A removable plate has to close two openings in the side of the robot's junction box. Each opening is 88 × 34 mm, and their centres lie 56 mm to the left and right of the datum, which is the middle between them. The wall is 70 mm high, centred on the datum, and rounds off over its last 4 mm at top and bottom. It runs at least 132 mm to either side.

The box has six M4 threads, at 0 and 116 mm to each side, 18 mm above and below. A ring 7 mm across and 2 mm high sits round each. Between wall and plate lies foam that pushes back with up to 0.05 N/mm²; it must stay pressed by at least 0.7 of its 1 mm midway between screws. Serrated washers 8 mm across earth the plate. It meets spatter, water and the odd knock. 400 a year.

The foam decides the thickness, because the plate must not bow between screws that stand 116 mm apart. Beside an opening the foam is 62 − 34 = 28 mm wide in all, so it pushes with 1.4 N/mm. In 2 mm steel the plate has I = 62 × 2³ / 12 = 41 mm⁴. As a beam over two spans it bows 1.4 × 116⁴ / (185 × 210,000 × 41) = 0.16 mm. That leaves 0.84 mm of squeeze.

I make it from DC01, laser-cut, tumbled and powder coated. The height of 62 mm is the flat part of the wall, so the foam never has to seal over the rounded edges. The length of 256 mm puts the end screws 12 mm from the edge, which leaves room for the washers. Their teeth cut through the coat, so the plate needs no masked spots. The six holes are 4.5 mm and the corners have a 3 mm radius.

The part in FreeCAD (millimetres):

```python
"""Box plate."""

import FreeCAD as App
import Part
from FreeCAD import Vector

CLEARANCE = {3: 3.4, 4: 4.5, 5: 5.5, 6: 6.6, 8: 9, 10: 11, 12: 14, 16: 17.5, 20: 22}


def grid(xs, ys):
    return [(x, y) for x in xs for y in ys]


SHEET = 2
BOX_PLATE = (256, 62)
BOX_PLATE_HOLES = grid((-116, 0, 116), (-18, 18))


def square(width, height, thickness, radius):
    box = Part.makeBox(width, height, thickness, Vector(-width / 2, -height / 2, 0))
    corners = [e for e in box.Edges if e.BoundBox.ZLength > thickness / 2]
    return box.makeFillet(radius, corners)


def rods(points, d, z0, z1):
    return [Part.makeCylinder(d / 2, z1 - z0, Vector(x, y, z0)) for x, y in points]


plate = square(*BOX_PLATE, SHEET, radius=3)
plate = plate.cut(rods(BOX_PLATE_HOLES, CLEARANCE[4], -0.5, SHEET + 0.5))

result = plate
Part.show(result)
```
